- Cools eight power devices and a DC/DC converter in a pump controller; 1,500 a year.
- Datum, mm: x from the devices' mounting face towards the power supply, y back from the drive board's front edge, z up from the floor.
- Devices on 0.25 pads: M3 at z32.3, y10 to 150 in steps of 20. Converter 61×57.9: centre (y44,z69.8), M3 on 50.8×48.3. Thermistor: M3 (y150,z43.8).
- Drive board, 165 long: underside z10.8, edge x−0.6, M3 at x−19,y34/74/114. Device leads pass through it at x−3 and stand out 1 below, on a 120 V bus. Board and devices are fixed before soldering.
- Floor: M4 from below, x4,y20/140.
- Power supply alongside: side face x43, top z100. A flat strip joins both tops, M4 at x4,y109.
- Heat: about 80 W, estimated as 200 W unit loss less 10 % of 1,200 W in the supply.
- Fan air, about 45 m³/h for the whole unit, flows along y; room at 0 to 40 °C.

Everything lies along one direction: the air, the row of devices and the board's edge. That suits an extruded profile in 6063-T6, sawn to 160 mm, drilled and tapped. A year's 1,500 pieces use 240 m of it.

Nine fins, 2.4 mm thick, stand 32 mm out from the base with 9.8 mm gaps. They give 9 x 2 x 32 x 160 mm = 920 cm². Their tips stay 3 mm from the supply. The temperature at 80 W is to be tested.

The base is 8 mm thick. Its M3 screws hold in at least 5 mm of thread, and M4 fits into its lower and upper edges with 2 mm of metal on each side. All thirteen holes in the face come out between fins, so they can be drilled through.

A toe 24 mm long at the foot holds the drive board. Board and devices then sit on one piece, and the soldered leads aren't strained later. The toe is 5.8 mm thick, which leaves 5 mm for spacers and keeps the live lead ends 4 mm above it.

The height is 100 mm, like the supply, so the joining strip lies flat.

The model, in CadQuery:

```python
"""Heat sink."""

import cadquery as cq

T = 1.21
M3 = 3
M4 = 4
FOOT_H = 12
BOTTOM = FOOT_H
DECK = BOTTOM + T
POST = 12
SINK_X, SINK_Y, SINK_L, SINK_BASE, SINK_W, FIN, FIN_PITCH, FINS = 12, 166, 160, 8, 40, 2.4, 12.2, 9
SINK_H, SINK_FEET = (FINS - 1) * FIN_PITCH + FIN, (SINK_Y + 20, SINK_Y + SINK_L - 20)
SINK_TOE, SPACER, TOE_HOLES = 24, 5, [(-7, y) for y in (200, 240, 280)]
TOE_T = POST - T - SPACER
DEVICES_Y = [SINK_Y + 10 + 20 * k for k in range(8)]
DEVICE_Z = 45.5
BRICK_AT = (210, 83)
BRICK_SCREWS = (50.8, 48.26)
PROBE_AT = (DEVICES_Y[-1], 57)
CONVERTER_AT = (75.5, 170)
CONVERTER_SCREWS = (24, 210)
STAY_Y = CONVERTER_AT[1] + CONVERTER_SCREWS[1] / 2


def corners(at, pitch):
    return [(at[0] + i * pitch[0] / 2, at[1] + j * pitch[1] / 2) for i in (-1, 1) for j in (-1, 1)]


SINK_HOLES = [(y, DEVICE_Z) for y in DEVICES_Y] + corners(BRICK_AT, BRICK_SCREWS) + [PROBE_AT]

# base, toe and fins
sink = (
    cq.Workplane("XZ")
    .rect(SINK_BASE, SINK_H, centered=False)
    .extrude(-SINK_L)
    .moveTo(-SINK_TOE, 0)
    .rect(SINK_TOE, TOE_T, centered=False)
    .extrude(-SINK_L)
    .pushPoints([(0, k * FIN_PITCH) for k in range(FINS)])
    .rect(SINK_W, FIN, centered=False)
    .extrude(-SINK_L)
    .edges("|Y")
    .fillet(1)
)

# screws through the base and the toe
sink = (
    sink.copyWorkplane(cq.Workplane("YZ", origin=(SINK_BASE, 0, 0)))
    .pushPoints([(y - SINK_Y, z - DECK) for y, z in SINK_HOLES])
    .hole(M3, SINK_BASE)
    .copyWorkplane(cq.Workplane("XY", origin=(0, 0, TOE_T)))
    .pushPoints([(x - SINK_X, y - SINK_Y) for x, y in TOE_HOLES])
    .hole(M3, TOE_T)
)

# tapped holes for the feet below and the stay on top
feet = [(SINK_BASE / 2, y - SINK_Y) for y in SINK_FEET]
stay = [(SINK_BASE / 2, STAY_Y - SINK_Y)]
sink = (
    sink.copyWorkplane(cq.Workplane("XY"))
    .pushPoints(feet)
    .circle(M4 / 2)
    .cutBlind(11)
    .pushPoints(feet)
    .circle(3.3 / 2)
    .cutBlind(14)
    .copyWorkplane(cq.Workplane("XY", origin=(0, 0, SINK_H)))
    .pushPoints(stay)
    .hole(M4, 11)
    .pushPoints(stay)
    .hole(3.3, 14)
)

result = sink
```
